Please design the plate from which a spin coater's spindle hangs. Its underside rests on four 20 mm posts with M6 threads, at (±40, ±40) from the spindle's axis.

The spindle is lowered in from above. Its housing is 70 mm across. A 96 mm flange, 8 mm thick, rests on the plate and has four 4.5 mm holes on an 84 mm circle, at 45° to the sides. M4 × 16 screws go down through them. The flange's underside must be 8 mm above the posts. Motor leads come out of the housing at the rear, through a bush that stands 2 mm proud, and the encoder's cable at the front; both go down with the spindle.

If a wafer breaks at 7,000 rpm, 55 N pulls sideways 56 mm above the plate. A drain socket on the left limits the plate to 55 mm from the axis. It works dry, inside the cabinet; 150 a year.

This is a flat 6061 plate, 104 mm square and 8 mm thick, milled from above in one setting so that bore and holes keep their places. The half width of 52 mm puts 12 mm of metal outside each post's axis and stays clear of the drain socket.

The bore is 70.2 mm, which leaves the housing 0.1 mm a side, with a 0.5 mm chamfer on top to lead it in. A slot of 88 × 20 mm across the bore makes a notch at front and rear, each reaching about 9 mm beyond it. The lead bush and cables pass there; a plain round bore would catch the bush. The 96 mm flange covers both notches by 4 mm.

The M4 threads go right through, so the screws hold over 8 mm, two diameters. The broken wafer's moment puts about 55 × 56/59.4/2 = 26 N on each of two screws, which is little. The posts' screws pass through 6.6 mm holes.

The part in FreeCAD (millimetres):

```python
"""Motor plate. The spindle hangs in its bore, whose two notches let the leads through as it is lowered."""

import FreeCAD as App
import Part
from FreeCAD import Vector
from math import cos, radians, sin

CLEAR = {2.5: 2.9, 3: 3.4, 4: 4.5, 5: 5.5, 6: 6.6}
EDGE = 0.5  # chamfer on the bore's upper edge
POST_X = 40
POSTS = [(x, y) for y in (-POST_X, POST_X) for x in (-POST_X, POST_X)]
PLATE_W, PLATE_T, PLATE_R, PLATE_PLAY = 104, 8, 8, 0.2
LEAD_SLOT = (88, 20)
MOTOR_D = 70
MOUNT_PCD = 84


def circle_of(pcd, count, start=0):
    return [(pcd / 2 * cos(radians(start + 360 * k / count)), pcd / 2 * sin(radians(start + 360 * k / count))) for k in range(count)]


MOUNT_SCREWS = circle_of(MOUNT_PCD, 4, 45)


def drill(piece, places, d, depth):
    """Holes from each place into the piece."""
    return piece.cut([Part.makeCylinder(d / 2, depth, place, Vector(0, 0, -1)) for place in places])


def slot(length, width, height):
    """A round-ended slot along y, centred on the origin."""
    r = width / 2
    y = length / 2 - r
    outline = Part.Wire([
        Part.LineSegment(Vector(r, -y, 0), Vector(r, y, 0)).toShape(),
        Part.Arc(Vector(r, y, 0), Vector(0, y + r, 0), Vector(-r, y, 0)).toShape(),
        Part.LineSegment(Vector(-r, y, 0), Vector(-r, -y, 0)).toShape(),
        Part.Arc(Vector(-r, -y, 0), Vector(0, -y - r, 0), Vector(r, -y, 0)).toShape(),
    ])
    return Part.Face(outline).extrude(Vector(0, 0, height))


plate = Part.makeBox(PLATE_W, PLATE_W, PLATE_T, Vector(-PLATE_W / 2, -PLATE_W / 2, 0))
corners = [e for e in plate.Edges if abs(e.BoundBox.ZLength - PLATE_T) < 0.01]
plate = plate.makeFillet(PLATE_R, corners)

# the bore and its chamfer, turned so that their seams fall in a notch
bore_r = (MOTOR_D + PLATE_PLAY) / 2
bore = Part.makeCylinder(bore_r, PLATE_T)
bore = bore.fuse(Part.makeCone(bore_r, bore_r + EDGE, EDGE, Vector(0, 0, PLATE_T - EDGE)))
plate = plate.cut(bore.rotated(Vector(0, 0, 0), Vector(0, 0, 1), 90))

plate = plate.cut(slot(*LEAD_SLOT, PLATE_T))
plate = drill(plate, [Vector(x, y, PLATE_T) for x, y in POSTS], CLEAR[6], PLATE_T)
plate = drill(plate, [Vector(x, y, PLATE_T) for x, y in MOUNT_SCREWS], 4, PLATE_T)  # M4

result = plate.removeSplitter()
Part.show(result)
```
